Lint on the shafts would be rolled flat by our carriage's track rollers. Something at each end of the carriage must clear it first, at 450 mm/s and without oil.

Take the guide's centre as origin, seen along the rail. The guide is 18 mm thick up to 18 mm above and below, then narrows to 10.8 mm at 22.2 mm. Two 8 mm steel shafts lie in its edges, centred 21 mm above and below; only their outer crowns are bare. The beam that carries the guide begins 9 mm behind the origin.

Two M3 threads in the end of the carriage plate lie 15 mm in front of the origin, 26 mm above and below. The screws carry spacer sleeves, 5 mm outside and 3 mm long, under a steel cover plate. The piece must go on without taking the rail apart. 600 a year.

Felt wipes dry, follows a shaft without scoring it and holds the lint until it is changed. The sleeves set its thickness, 3 mm: the cover plate then holds it flat, and the screws can't crush it.

It is a flat C, 62 mm high and 27 mm from front to back. The open side faces the beam, so the soft felt can be sprung over the shafts from the front, and it ends 2 mm short of the beam.

The cut-out follows the shafts with two round cut-outs of 7 mm about the same centres, which presses the felt by 0.5 mm onto each bare crown, where the rollers run. At the shafts' own 8 mm the felt would only just meet the crowns, and a cutting error of 0.2 mm or the first wear would leave a gap that lint gets through. At 7 mm, such an error still leaves 0.3 mm of press for wear to use up. Round the rest of the guide it keeps about 0.5 mm clear, to save drag. Above the upper round cut-out and below the lower one, 6.5 mm of felt remains. The holes are 5 mm, for the sleeves.

Laser cutting suits 600 a year and needs no die.

The part in CadQuery (millimetres):

```python
"""Wiper, drawn flat: X runs toward the beam, Y up and Z along the rail. The guide's centre lies at X = -16, Y = 0."""

import cadquery as cq

SIDES = (-1, 1)

GUIDE_T = 18
GUIDE_FACE = 36
GUIDE_Y = -16
SHAFT_D = 8
SHAFT_Z = 21
SHAFT_WRAP = 1.2
SHAFT_LIP = 5.4
PLATE_T = 8
PLATE_BACK = -27
PLATE_FRONT = PLATE_BACK - PLATE_T
FELT_T = 3
FELT_PRESS = 0.5  # onto each shaft's crown
WIPER_H = 62
WIPER_BACK = -9
WIPER_SPACER = 5
WIPER_THREADS = [(PLATE_BACK - PLATE_T / 2, z) for z in (-26, 26)]


def guide_outline(gap=0):
    half, face, lip, tip = GUIDE_T / 2 + gap, GUIDE_FACE / 2 + gap / 2, SHAFT_LIP + gap / 2, SHAFT_Z + SHAFT_WRAP + gap
    points = [(GUIDE_Y + y, z) for y, z in ((half, face), (lip, tip), (-lip, tip), (-half, face), (-half, -face), (-lip, -tip), (lip, -tip), (half, -face))]
    return cq.Workplane("XY").polyline(points).close()


t = FELT_T
gap = 0
hole = WIPER_SPACER

shafts = (
    cq.Workplane("XY")
    .pushPoints([(GUIDE_Y, s * SHAFT_Z) for s in SIDES])
    .circle(SHAFT_D / 2 + gap - FELT_PRESS)
    .extrude(t)
)
spacers = cq.Workplane("XY").pushPoints(WIPER_THREADS).circle(hole / 2).extrude(t)

wiper = (
    cq.Workplane("XY")
    .center((PLATE_FRONT - 1 + WIPER_BACK) / 2, 0)
    .rect(WIPER_BACK - PLATE_FRONT + 1, WIPER_H)
    .extrude(t)
    .edges("|Z")
    .fillet(2)
    .cut(guide_outline(0.5 + gap / 2).extrude(t))
    .cut(shafts)
    .cut(spacers)
)

result = wiper
```
